A crawler carries two 24 V, 20 W halogen lamps under up to 10 m of water, and this is the lamp's body, 50 a year. It plugs into a 42 mm bore in a bracket 9.53 mm thick, where a set screw holds it; the lamps sit 76 mm apart. Starting at the rear, it houses an M12 × 1.5 cable gland with 8 mm of thread, a ceramic holder 19.9 mm in diameter and 9 mm long with a hollow 13 mm wide and 2 mm deep in its back, and a reflector bulb 35 mm in diameter and 26 mm long. In front come a glass disc 41 × 4 mm, an O-ring of 1.5 mm cord round the disc's edge, and a retaining ring that reaches 8.7 mm in from its 50 mm rim: 2 mm of relief, then 6.7 mm of M45 × 1 thread. The bulb's heat has to get out to the water.

Heat and pressure both favour aluminium, turned from bar and anodised. The inside widens toward the front in steps, so holder, bulb, glass and ring all go in from one end, and those seats are bored in one chucking.

- A 7 mm rear wall holds the gland's thread, whose last 1 mm ends in the holder's hollow.
- A 20 mm bore takes the holder and a 35.4 mm bore the bulb, with 1 mm left before the glass.
- The glass lies on a ledge nearly 3 mm wide. Ten metres of water press it there with about 130 N, so depth seats it and never loads the thread.
- The O-ring's room is 43.3 mm across, which squeezes the cord by 23% against the glass's edge.

The body is 50 mm outside, leaving 2.3 mm of wall at the thread's relief. The rear is turned down to 41.94 mm for the bracket, and the shoulder sets the depth.

The part in CadQuery (millimetres):

```python
"""Lamp shell."""

import cadquery as cq

EDGE = 0.3  # the turned edges are broken by 0.3
RING_DEPTH = 1.15

LAMP_D = 50
LAMP_SPIGOT = 42
YOKE_T = 9.53
LAMP_L = 56
LAMP_BACK = 7
HOLDER_Z = 16
GLASS_Z = 43
GLASS_D = 41
GLASS_T = 4
LAMP_THREAD = 45
BEZEL_Z, LAMP_GLAND = GLASS_Z + GLASS_T + 0.3, 2.5  # the glass lies on a ledge, gripped by the O-ring round its edge; the retaining ring's rim seats on the front face, and its inner end, at BEZEL_Z, stays 0.3 clear of the glass
LAMP_HOLE = 12

# radii of the turned steps
spigot = (LAMP_SPIGOT - 0.06) / 2
body = LAMP_D / 2
holder = 20 / 2
bore = 35.4 / 2
glass = (GLASS_D + 0.15) / 2
gland = (GLASS_D + 2 * RING_DEPTH) / 2
thread = LAMP_THREAD / 2
recess = (LAMP_THREAD + 0.4) / 2

outside = [
    (0, 0),
    (spigot - EDGE, 0),
    (spigot, EDGE),
    (spigot, YOKE_T),
    (body - EDGE, YOKE_T),
    (body, YOKE_T + EDGE),
    (body, LAMP_L - EDGE),
    (body - EDGE, LAMP_L),
]
inside = [
    (0, LAMP_BACK),
    (holder, LAMP_BACK),
    (holder, HOLDER_Z - EDGE),
    (holder + EDGE, HOLDER_Z),
    (bore, HOLDER_Z),
    (bore, GLASS_Z - EDGE),
    (bore + EDGE, GLASS_Z),
    (glass, GLASS_Z),
    (glass, BEZEL_Z - LAMP_GLAND - EDGE),
    (glass + EDGE, BEZEL_Z - LAMP_GLAND),
    (gland, BEZEL_Z - LAMP_GLAND),
    (gland, BEZEL_Z - 0.1 - EDGE),
    (gland + EDGE, BEZEL_Z - 0.1),
    (recess, BEZEL_Z - 0.1),
    (recess, BEZEL_Z + 1.9),
    (thread, BEZEL_Z + 1.9),
    (thread, LAMP_L - EDGE),
    (thread + EDGE, LAMP_L),
]

shell = (
    cq.Workplane("XZ")
    .polyline(outside + inside[::-1])
    .close()
    .revolve(360, (0, 0, 0), (0, 1, 0))
    .cut(cq.Workplane("XY").circle(LAMP_HOLE / 2).extrude(LAMP_BACK))
)

result = shell
```
